This part ends the outboard tube of a drone's folding arm and lets it swing 135° sideways by hand; locked, the joint carries 75 N m from the rotor's thrust. All distances run outward from the flat joint face, where the inboard half meets it. That half has a 14.2 mm fork and a vertical 5 mm pin, 19.5 mm beside the arm's axis and level with the face; a bronze bush, 7 mm outside and 14 mm long, runs on the pin. A hand-turned locking sleeve of 53.84 mm bore pushes inward with a shoulder at 24 mm, and its neck, 49.3 mm in bore, reaches to 37 mm. The sleeve must not creep loose. The carbon tube, 40 mm outside and 37 inside, starts at 15 mm. Leads with a 21 × 10 mm plug are drawn through. It works outdoors, and 1,200 are made a year.

Most of the surfaces are round, so the part is turned from 7075-T6 and the hinge is milled afterwards.

A 53.6 mm flange fills the sleeve's bore with 0.12 mm a side and takes its push at 24 mm. Behind it a 49 mm socket runs under the neck. A groove at 34.5 mm holds a 46 × 2 O-ring, squeezed by the neck, which brakes the sleeve. The wall under the groove is 2.95 mm; 68 N m there makes about 17 MPa.

The tube is bonded 41 mm deep in a 40.1 mm bore. The moment presses its edges with 6 × 75,000 / (40 × 41²) = 6.7 MPa. Two countersunk rivet holes back up the bond.

A 14 mm tongue enters the fork, with the metal beside it cut away so that the fork can swing. A mitred flat stops the arm at 135°. The 25 mm bore passes the plug's 23.3 mm diagonal, and its rounded mouth spares the leads.

The part in CadQuery (millimetres):

```python
"""Outer fold. The flanged half with the tongue. The arm runs outward along z from the joint face at z = 0, and the vertical pin lies along x."""

from math import dist, hypot, radians, tan
import cadquery as cq

TUBE_SEAT = 40.1
TUBE_PIN_D = 3.3
FOLD_ANGLE = 135
PIN_Y = 19.5
LUG_R = 5
TONGUE_W = 14
LUG_RELIEF = 13.3
TONGUE_RELIEF_Y = 7
BUSH_D = 7
FOLD_BORE, FLARE_D, FLARE_Z, TUBE_STOP, FLANGE_D, FLANGE_END = 25, 36, 6, 15, 53.6, 24
THREAD_D = 56
MOUTH_D, MOUTH_R = 28.6, 6  # bell mouth that guides the leads round the lug
RING_Z = 34.5
RING_BORE_D = 46
RING_GROOVE_W = 2.7
RIVET_HEAD_D = 6
RIVET_SUNK = 0.3
OUTER_SOCKET_D, OUTER_END, OUTER_RIVET = 49, 56, 47


def half_section(*outlines):
    """The face to revolve about Z, from (diameter, z) corners."""
    return cq.Workplane("XZ").polyline([(d / 2, z) for outline in outlines for d, z in outline]).close()


def band(d0, d1, z0, z1):
    """The section of a square groove between two diameters."""
    return half_section([(d0, z0), (d1, z0), (d1, z1), (d0, z1)])


def arc_middle(centre, start, end):
    """The point halfway along the short arc from start to end."""
    x, y = (start[0] + end[0]) / 2 - centre[0], (start[1] + end[1]) / 2 - centre[1]
    scale = dist(centre, start) / hypot(x, y)
    return centre[0] + x * scale, centre[1] + y * scale


MITRE = tan(radians((180 - FOLD_ANGLE) / 2))
OUTER_OUTSIDE = [(OUTER_SOCKET_D - 1, OUTER_END), (OUTER_SOCKET_D, OUTER_END - 0.5), (OUTER_SOCKET_D, FLANGE_END), (FLANGE_D, FLANGE_END), (FLANGE_D, -LUG_R)]
OUTER_INSIDE = [(TUBE_SEAT + 1, OUTER_END), (TUBE_SEAT, OUTER_END - 0.5), (TUBE_SEAT, TUBE_STOP), (FLARE_D, TUBE_STOP), (FOLD_BORE, FLARE_Z), (FOLD_BORE, -LUG_R)]


def fold_waste(way):
    """What is milled off round the lug of the half that lies toward way along z: the joint face, the lug's round back and the mitre."""
    edge, far = PIN_Y + LUG_R, 30
    back, tip = (edge, 0), (PIN_Y, -way * LUG_R)
    return (
        cq.Workplane("YZ")
        .polyline([tip, (PIN_Y - LUG_R, -way * LUG_R), (PIN_Y - LUG_R, 0), (-far, 0), (-far, -way * far), (PIN_Y + far * MITRE, -way * far),
                   (PIN_Y + far * MITRE, way * far), (edge, way * LUG_R / MITRE), back])
        .threePointArc(arc_middle((PIN_Y, 0), back, tip), tip)
        .close()
    )


MOUTH_LUG_R = PIN_Y - MOUTH_D / 2
MOUTH_DEPTH = (MOUTH_R**2 - (MOUTH_R - (MOUTH_D - FOLD_BORE) / 2) ** 2) ** 0.5
MOUTH_LIP_D = 2 * (PIN_Y - (MOUTH_LUG_R**2 - LUG_R**2) ** 0.5)


def bell_mouth(way):
    """The section that rounds the bore into the joint face and on round the lug, for the half that lies toward way along z."""
    throat, rim, lip = (FOLD_BORE / 2, way * MOUTH_DEPTH), (MOUTH_D / 2, 0), (MOUTH_LIP_D / 2, -way * LUG_R)
    return (
        cq.Workplane("XZ")
        .moveTo(*throat)
        .threePointArc(arc_middle((FOLD_BORE / 2 + MOUTH_R, throat[1]), throat, rim), rim)
        .threePointArc(arc_middle((PIN_Y, 0), rim, lip), lip)
        .lineTo(FOLD_BORE / 2 - 1, lip[1])
        .lineTo(FOLD_BORE / 2 - 1, throat[1])
        .close()
    )


SINK_SLOPE = tan(radians(30))  # the rivets' heads have 120 degrees


def rivet_seats(socket_d, z):
    """Two countersunk holes across a socket."""
    seats = cq.Workplane("XZ", origin=(0, 0, z)).circle(TUBE_PIN_D / 2).extrude(socket_d / 2, both=True)
    for s in (-1, 1):
        sink = cq.Solid.makeCone(
            RIVET_HEAD_D / 2 + RIVET_SUNK / SINK_SLOPE,
            0,
            RIVET_HEAD_D / 2 * SINK_SLOPE + RIVET_SUNK,
            pnt=cq.Vector(0, s * socket_d / 2, z),
            dir=cq.Vector(0, -s, 0),
        )
        seats = seats.union(cq.Workplane(obj=sink))
    return seats


tongue_relief = (
    cq.Workplane("XY")
    .pushPoints([(s * (TONGUE_W + FLANGE_D) / 2, TONGUE_RELIEF_Y + FLANGE_D / 2) for s in (-1, 1)])
    .box(FLANGE_D, FLANGE_D, 2 * LUG_RELIEF)
    .edges("|Z")
    .fillet(3.2)
)
pin_hole = cq.Workplane("YZ").center(PIN_Y, 0).circle(BUSH_D / 2).extrude(THREAD_D, both=True)

half = (
    half_section(OUTER_OUTSIDE, OUTER_INSIDE[::-1])
    .revolve()
    .cut(band(RING_BORE_D, THREAD_D, RING_Z - RING_GROOVE_W / 2, RING_Z + RING_GROOVE_W / 2).revolve())
    .cut(bell_mouth(1).revolve())
    .cut(fold_waste(1).extrude(THREAD_D, both=True))
    .cut(tongue_relief)
    .cut(pin_hole)
    .cut(rivet_seats(OUTER_SOCKET_D, OUTER_RIVET))
)

result = half
```
